Background: eleven leads rise through the middle of a robot's turning waist. Below it they must be kept on the axis while they twist.

- Two posts, 13 mm across, face down at 66 mm on either side of the axis. Each has an M4 thread.
- The bundle passes on the axis through a split rubber grommet. The grommet fits a 28 mm hole, has a groove 2 mm wide, and its lips are 34 mm across.
- A cable clip with an M4 eye shares one of the two screws and takes the pull of the leads, so this part only guides them.
- Dry, closed space; light side loads from the moving leads.
- Leads may brush against it during fitting.
- Quantity: 400 a year.

The part is a bridge between two posts with a hole in the middle, so it is cut from flat sheet. The grommet's groove sets the thickness at 2 mm. Aluminium 5052-H32 is stiff enough for guiding, needs no paint in a dry space and cuts cleanly by laser. Tumbling takes off the burrs that could nick a lead.

Round the 28 mm hole the plate is 42 mm across. That leaves a 7 mm rim, and the grommet's 34 mm lips lie fully on it. From there the sides taper straight to rounded ends 12 mm wide, which match the 13 mm posts and keep the space beside the bundle open for its loops.

The two screw holes are 4.5 mm, 132 mm apart. Their clearance takes up the scatter of the posts; the position of a flexible bundle needs nothing closer.

The part in CadQuery (millimetres):

```python
"""Base harness plate."""

import math
import cadquery as cq


def polar(radius, angle, centre=(0, 0)):
    return (centre[0] + radius * math.cos(math.radians(angle)), centre[1] + radius * math.sin(math.radians(angle)))


CLEARANCE = {3: 3.4, 4: 4.5, 5: 5.5, 6: 6.6, 8: 9}
# span, bundle, hole, rim
HOLDER = {"Base": (66, 23, 28, 21), "Elbow": (32, 12, 16, 13)}
HOLDER_THICK = 2
HOLDER_END = 6

name = "Base"

span, _, hole, rim = HOLDER[name]

# The straight runs touch the rim and the ends at this angle from the X axis
angle = math.degrees(math.acos((rim - HOLDER_END) / span))
right, left = (span, 0), (-span, 0)

result = (
    cq.Workplane("XY")
    .moveTo(*polar(rim, -angle))
    .lineTo(*polar(HOLDER_END, -angle, right))
    .threePointArc((span + HOLDER_END, 0), polar(HOLDER_END, angle, right))
    .lineTo(*polar(rim, angle))
    .threePointArc((0, rim), polar(rim, 180 - angle))
    .lineTo(*polar(HOLDER_END, 180 - angle, left))
    .threePointArc((-span - HOLDER_END, 0), polar(HOLDER_END, 180 + angle, left))
    .lineTo(*polar(rim, 180 + angle))
    .threePointArc((0, -rim), polar(rim, -angle))
    .close()
    .extrude(HOLDER_THICK)
    .faces(">Z")
    .workplane(origin=(0, 0, 0))
    .hole(hole)
    .pushPoints([right, left])
    .hole(CLEARANCE[4])
)
```
